Supply and data leads run through the middle of a robot's wrist joint, inside a motor shaft that spins at about 3,000 rpm. This part shields them. It also turns with the joint's output and brings that angle to an encoder at the rear.

Along the axis, from the joint's output face:
- -12 to -5: a 14.98 mm bore in the output flange, with a shoulder at -12, which must drive the part.
- -4.5 to 88.6: the spinning shaft, 16 mm bore; no contact.
- 90 to 94: a fixed ball bearing, 15 x 21 x 4, that steadies the rear end.
- 94 to 97.4: a magnetic encoder ring with a 14.99 mm bore, carried by this part.
- 101: a fixed circuit board; no contact.

Plugs up to 12 mm across are threaded through on assembly. The joint turns up to 270 degrees each way. 600 a year.

Everything that fits on it has nearly the same bore, so one plain diameter does: drawn stainless tube, sawn to 111 mm and ground to 15.01 mm over its whole length. It needs no steps or threads.

Its ends can't stay as sawn, though. The leads are held at the fixed board, so the rear rim turns against them by up to 270 degrees each way, and a sawn edge would cut into their insulation. So the rear end has a 0.5 mm radius inside, and a 0.3 mm chamfer outside that leads it into bearing and encoder ring; the front end is deburred.

In the flange's 14.98 mm bore that is 0.03 mm of interference, pressed home to the shoulder, which also sets its position endwise. Bearing and encoder ring go on with 0.01 and 0.02 mm.

The spinning shaft leaves only 0.5 mm all round. That is why the tube is held at both ends, and why a ground steel tube suits better than a plastic one. A 1 mm wall gives a 13 mm bore for the 12 mm plugs. The tube stops at 99, 2 mm short of the board. Type 304 is only weakly magnetic even when drawn, so it disturbs the encoder little, and it needs no coating on its fits.

CAD program (build123d, mm):

```python
"""Small centre tube."""

import math
from dataclasses import dataclass
from build123d import *

GLUE = 0.1
STRETCH = 0.025  # rubber is made this much smaller than what it grips
DOWN = (Align.CENTER, Align.CENTER, Align.MAX)
GAP = 1
CAP_SLANT = 10


@dataclass
class Socket:
    """The end of a link that takes a spigot: screws go in all round, and a rubber band covers them."""

    r: float  # over the band
    bore: float
    depth: float
    screw: int
    length: int
    count: int

    def __post_init__(self):
        self.body, self.seat, self.room, self.spigot = self.r - 1.5, self.r - 3, self.bore - 2, self.bore - 0.03
        self.sunk = 0.4  # the heads lie under the round seat
        self.band = round(self.seat * (1 - STRETCH), 1)  # its bore, before it is stretched on


@dataclass
class Size:
    """One size of arm joint. z runs from the mouth to the cap, the branch points to +y."""

    name: str
    socket: Socket
    wall: float
    axis: float  # mouth to the branch's axis
    branch: float  # barrel's axis to the branch's face
    rear: float  # mouth to the middle of the cap's seam
    top: float
    cap_angles: tuple
    gear: int  # reducer size
    ratio: int
    case: tuple  # diameter, from, to
    case_screws: tuple  # thread, length, circle, count
    out: tuple  # diameter, screw circle
    wave: tuple  # diameter, bore, screw circle, thread
    seals: tuple  # between gear and motor: bore, outside; outside of the one on the motor shaft's nose
    flange: float  # of the motor can
    ring: float  # the housing's ring that takes the reducer's screws
    motor: tuple  # stator outside, bore, length; rotor bore
    can: float
    bearing: tuple  # of the motor shaft: name, bore, outside
    groove: tuple  # for its circlip, DIN 471: diameter, width
    bore: float  # of the motor shaft
    tube: tuple  # the centre tube: diameter, wall
    tube_bearing: tuple  # name, bore, outside
    brake: tuple  # diameter, length, N m, watts
    posts: float  # radius of the standoffs
    board: float
    watts: int
    wire: tuple  # a motor lead, the sleeve round the three, the pitch of their terminal
    torque: tuple  # rated (the less of the motor at 70% efficiency and the reducer's limit for mean torque), peak, degrees a second
    grams: tuple  # reducer, stator, rotor, brake

    def __post_init__(self):
        self.r = self.socket.r
        self.shoulder = self.case[2] + self.flange
        self.wave_end = self.case[2] + 2
        self.shaft_flange = self.wave[3] + 1
        self.stator_z = self.wave_end + 2 * self.shaft_flange + 1
        self.stator_end = self.stator_z + self.motor[2]
        self.seal_end, self.lead_hole = self.wave_end + INPUT_SEAL_W, self.wire[1] + GLUE
        self.bearing_z = self.stator_end + 4
        self.can_end = self.bearing_z + BEARING_W
        self.hub_z, self.flat = self.can_end + 3, self.bearing[1] / 2 - 0.9  # two flats drive the brake's hub
        self.brake_end = self.can_end + self.brake[1]
        self.reader_z = self.brake_end + 5
        self.ring_z = self.reader_z - AIR_GAP - RING_T  # the motor's encoder ring
        self.board_z = self.reader_z + READER_T + BOARD_POST
        self.plugs = (-self.tube[0] / 2 - 6, min(self.board - 7, self.tube[0] / 2 + 22))  # y of the mouths of the supply sockets toward the tube and the branch; both face +y
        self.thick = GAP + self.socket.depth  # of the output flange
        self.boss = self.r - 6.5
        self.seam = Plane((0, 0, self.rear), (1, 0, 0), (0, -math.sin(math.radians(CAP_SLANT)), math.cos(math.radians(CAP_SLANT))))


BEARING_W = 7
BOARD_POST = 10
INPUT_SEAL_W = 8
READER_T = 2
RING_T = 3
AIR_GAP = 0.4
SMALL = Size("Small", Socket(43, 36, 12, 4, 10, 6), wall=4, axis=62, branch=64, rear=101, top=122, cap_angles=(45, 135, 225, 315),
             gear=17, ratio=100, case=(80, 10, 24), case_screws=(3, 25, 74, 12), out=(64, 54), wave=(40, 23, 33, 3), seals=(40, 55, 26), flange=4, ring=9,
             motor=(52, 32, 24, 24), can=58, bearing=("6804", 20, 32), groove=(19, 1.3), bore=16, tube=(15, 1), tube_bearing=("6702", 15, 21), brake=(42, 14, 0.6, 6), posts=25, board=31,
             watts=200, wire=(1.4, 4.5, 3.5), torque=(44, 55, 180), grams=(560, 210, 45, 110))


def drill(*patterns):
    """Cuts the holes from the part that is being built."""
    for h in patterns:
        with Locations(*[p * Pos(0, 0, h.above) for p in h.places]):
            Cylinder(h.d / 2, h.depth + h.above, align=DOWN, mode=Mode.SUBTRACT)
            if h.drilled > h.depth:
                Cylinder(h.drill / 2, h.drilled + h.above, align=DOWN, mode=Mode.SUBTRACT)
            if h.bore:
                Cylinder(h.bore[0] / 2, h.bore[1] + h.above, align=DOWN, mode=Mode.SUBTRACT)
            if h.sink:
                with Locations((0, 0, 0.3)):
                    Cone(h.d / 4, h.sink / 2 + 0.3, h.sink / 2 + 0.3 - h.d / 4, align=DOWN, mode=Mode.SUBTRACT)


def outline(points):
    """A face through (u, v) corners; a third number rounds that corner, or chamfers it if it is negative."""
    with BuildSketch(mode=Mode.PRIVATE) as sketch:
        with BuildLine():
            Polyline(*[p[:2] for p in points], close=True)
        make_face()
        for u, v, size in (p for p in points if len(p) == 3):
            corner = sketch.vertices().sort_by_distance((u, v, 0))[0]
            fillet(corner, size) if size > 0 else chamfer(corner, -size)
    return sketch.sketch


def turned(profile, *patterns):
    """A piece revolved about z from (radius, z) corners, with its holes."""
    section = Plane.XZ * outline(profile)
    with BuildPart() as part:
        revolve(section, Axis.Z)
        if patterns:
            drill(*patterns)
    return part.part


TUBE_SEAT = 12
RIM_ROUND, RIM_CHAMFER = 0.5, 0.3  # of the rear end, inside and outside; the front end is only deburred


def centre_tube_ends(s):
    return -TUBE_SEAT, s.board_z - 2


def centre_tube_profile(s):
    """The rear rim turns against the leads, so it is round inside; its chamfer leads it into bearing and encoder ring."""
    r, bore, (front, rear) = (s.tube[0] + 0.01) / 2, s.tube[0] / 2 - s.tube[1], centre_tube_ends(s)
    return [(bore, front), (r, front), (r, rear, -RIM_CHAMFER), (bore, rear, RIM_ROUND)]


s = SMALL

result = turned(centre_tube_profile(s))
```
